A spring balancer holds up the shoulder of a robot arm. Three nested compression springs sit in a round can, and a rod pulls them against the can's front cover. Design that cover. Distances run outward from the can's front face.

- Can: mouth 280, register 288 and 8 deep, twelve M10 threads on a 314 circle, the first at 15°.
- Springs, outside diameter and wire: 270/25, 212/20 and 164/16. Each must stay centred.
- Spring load: 9.4 kN at rest, 30 kN at full lean, repeated all day.
- A guide sleeve for the 50 mm rod is pressed in from inside. Its seat is 70 across, with a 76.2 shoulder behind it. Hold it over at least 45 mm.
- Dry hall with lint.
- 50 a year.

The springs push the cover straight off the can, so the twelve screws share 30 kN, or 2.5 kN each. I turn the cover from 6061-T6: every working face is round about one axis, and one chucking keeps spring seats, register and guide bore true to each other.

The flange is 335 across and 22 thick. A register 6 deep enters the can with 0.16 of play. Inside, three steps of 218, 170 and 130 rise by 5 each. Each is 2 smaller than the bore of its spring, so each spring centres on its own step and bears on the face beside it.

A 110 boss outside and the steps inside lengthen the 70 bore to 55, which keeps the guide square to the cover. The screw heads sink 10 deep, leaving 12 of metal under them.

The cover carries a warning, and it needs one. Even at rest the springs push with 9.4 kN, and at about 80 N/mm together they need some 117 mm to go slack, far more than the screws' threads can follow. Whoever undoes the twelve screws on the bench without a press is struck by the cover. Close and open it only in a press that holds it over that whole travel. The outer face therefore says "SPRING LOADED: OPEN ONLY IN A PRESS", in two lines between boss and screw heads, engraved 0.5 deep in letters 8 high.

CAD program (build123d, mm):

```python
"""Can cover."""

import math
from typing import NamedTuple
from build123d import *

LEAD = 0.5  # lead-in chamfer
LIP_RAMP = (2.5, 20)  # where a DIN 3760 lip climbs onto its shaft: most rise, and angle
PLAY = 0.04  # comes off a spigot or a running shaft
PITCH = {3: 0.5, 4: 0.7, 5: 0.8, 6: 1, 8: 1.25, 10: 1.5, 12: 1.75, 16: 2, 20: 2.5, 24: 3}
CLEAR = {3: 3.4, 4: 4.5, 5: 5.5, 6: 6.6, 8: 9, 10: 11, 12: 13.5, 16: 17.5, 20: 22, 24: 26}
HEAD = {3: (5.5, 2.5), 4: (7, 3), 5: (8.5, 4), 6: (10, 5), 8: (13, 6), 10: (16, 8), 12: (18, 10), 16: (24, 14), 20: (30, 17)}  # across, key
X, Y, Z = Vector(1, 0, 0), Vector(0, 1, 0), Vector(0, 0, 1)


def facing(way, x=0, y=0, z=0):
    """The plane through a point that looks along an axis."""
    return Plane((x, y, z), x_dir=Y if way.X else X, z_dir=way)


def ring(pcd, angles, start=0):
    """Points on a pitch circle: so many, evenly spaced, or at the angles listed."""
    angles = [360 * k / angles for k in range(angles)] if isinstance(angles, int) else angles
    return [(pcd / 2 * math.cos(math.radians(a + start)), pcd / 2 * math.sin(math.radians(a + start))) for a in angles]


class Seat(NamedTuple):
    """A round machined face in `plane`, cleared for `high` above it. kind: "face" (open all round), "recess", "fit", "spigot" (round a boss of `inner`) or "back" (under a flange)."""
    name: str
    plane: Plane
    d: float
    high: float
    inner: float = 0
    kind: str = "face"
    lead: tuple = (LEAD, 45)


class Holes(NamedTuple):
    """Holes that go down from `plane`. kind: "drill", "tap", "ream" or "notch" (ends in a drill's point); sink: a counterbore's diameter and depth; way: a wall that the tap drill goes on through."""
    name: str
    plane: Plane
    points: list
    d: float
    depth: float
    kind: str = "drill"
    through: bool = False
    sink: tuple = (0, 0)
    way: float = 0
    fine: float = 0

    @property
    def pitch(self):
        return self.fine or PITCH[self.d] if self.kind == "tap" else 0


def cleared(name, plane, points, screw, depth, sink=0):
    return Holes(name, plane, points, CLEAR[screw], depth, "drill", True, (HEAD[screw][0] + 2, sink) if sink else (0, 0))


def rounded(points, radius=0):
    """A polygon with round corners; a point's third number is its own radius."""
    with BuildSketch() as sketch:
        flat = [tuple(p[:2]) for p in points]
        area = sum(a[0] * b[1] - b[0] * a[1] for a, b in zip(flat, flat[1:] + flat[:1]))
        Polygon(*(flat if area > 0 else flat[::-1]), align=None)
        for x, y, r in ((*p, radius)[:3] for p in points):
            if r:
                fillet(sketch.vertices().sort_by_distance((x, y, 0))[0], r)
    return sketch.sketch


def spun(profile, plane=Plane.XY):
    """A profile of (radius, height[, corner radius]) revolved about a plane's normal."""
    with BuildPart() as part:
        with BuildSketch(Plane(plane.origin, x_dir=plane.x_dir, z_dir=-plane.y_dir)):
            add(rounded(profile))
        revolve(axis=Axis(plane.origin, plane.z_dir))
    return part.part


def drum(d, z0, z1, plane=Plane.XY, bore=0):
    return spun([(bore / 2, z0), (d / 2, z0), (d / 2, z1), (bore / 2, z1)], plane)


def stepped(steps, side=1, ramps=()):
    """The (radius, z) line of turned steps (d, z0, z1) with a lead-in on each open corner, or a lip's ramp; side is -1 in a bore."""
    line = []
    for k, (d, z0, z1) in enumerate(steps):
        for n, z, way in ((k - 1, z0, 1), (k + 1, z1, -1)):
            high = side * (d - steps[n][0]) / 2 if 0 <= n < len(steps) else 2 * LEAD
            rise = run = min(LEAD, high / 2)
            if z in ramps:
                rise = min(LIP_RAMP[0], high)
                run = round(rise / math.tan(math.radians(LIP_RAMP[1])), 1)
            line += [(d / 2 - side * rise, z), (d / 2, z + way * run)][::way] if high > 0 else [(d / 2, z)]
    return [b for a, b in zip([None, *line], line) if not a or math.dist(a, b) > 1e-6]


def turned(outside, inside=(), ramps=()):
    return spun(stepped(outside, 1, ramps) + (stepped(inside, -1)[::-1] if inside else [(0, outside[-1][2]), (0, outside[0][1])]))


def cutters(feature):
    """What a seat or a set of holes takes away."""
    r = feature.d / 2
    if isinstance(feature, Seat):
        if feature.kind in ("fit", "spigot") and feature.lead:
            long, angle = feature.lead
            top, flare, boss = feature.high + 0.1, (long + 0.1) * math.tan(math.radians(angle)), feature.inner / 2
            if feature.kind == "fit":
                return [spun([(0, 0), (r, 0), (r, feature.high - long), (r + flare, top), (0, top)], feature.plane)]
            return [spun([(boss, 0), (r, 0), (r, top), (boss - flare, top), (boss, feature.high - long)], feature.plane)]
        return [drum(feature.d, 0, feature.high, feature.plane, feature.inner * (feature.kind in ("spigot", "back")))]
    wide, deep = feature.sink
    profile = [(0, 1), (wide / 2, 1), (wide / 2, -deep), (r, -deep)] if deep else [(0, 1), (r, 1)]
    end = feature.depth + feature.through
    profile.append((r, -end))
    if feature.kind == "notch":
        end += 0.6 * r
    elif feature.kind == "tap" and not feature.through:
        core, end = r - feature.pitch / 2, max(end + 3 * feature.pitch, feature.way + 1)
        profile += [(core, -feature.depth), (core, -end)]
    hole = spun([*profile, (0, -end)])
    return [feature.plane.location * Pos(x, y) * hole for x, y in feature.points]


CAN_FLANGE = 335
CAN_SCREWS = ring(314, 12, 15)
SPRINGS = {"Outer spring": (25, 270, 6.75), "Middle spring": (20, 212, 9.25), "Inner spring": (16, 164, 11.75)}  # wire, outside, active coils
SPRING_STEP = 5
SPRING_STEPS = [(outside - 2 * wire - 2, k * SPRING_STEP, (k + 1) * SPRING_STEP) for k, (wire, outside, _) in enumerate(SPRINGS.values())]
GUIDE_D = 70
GUIDE_SEAT = -6 - 3 * SPRING_STEP
GUIDE_OUT = 34
CAN_COVER = [*((d, -6 - z1, -6 - z0) for d, z0, z1 in SPRING_STEPS[::-1]), (288 - 4 * PLAY, -6, 0), (CAN_FLANGE, 0, 22), (110, 22, GUIDE_OUT)], [(GUIDE_D, GUIDE_SEAT, GUIDE_OUT)]
CAN_COVER_HOLES = [cleared("cover screws", facing(Z, z=22), CAN_SCREWS, 10, 22, 10)]
WARNING = [("SPRING LOADED:", 108), ("OPEN ONLY IN A PRESS", 92)]  # each line, and its middle's distance from the axis
FONT_SIZE, ENGRAVED = 11.2, 0.5  # capitals of this size stand 8 high
blank = turned(*CAN_COVER)
features = CAN_COVER_HOLES

with BuildPart() as part:
    add(blank)
    for kind in (Seat, Holes):
        if tools := [tool for feature in features if isinstance(feature, kind) for tool in cutters(feature)]:
            add(tools, mode=Mode.SUBTRACT)
    with BuildSketch(facing(Z, z=22)):
        for words, y in WARNING:
            with Locations((0, y)):
                Text(words, font_size=FONT_SIZE)
    extrude(amount=-ENGRAVED, mode=Mode.SUBTRACT)

result = part.part
```
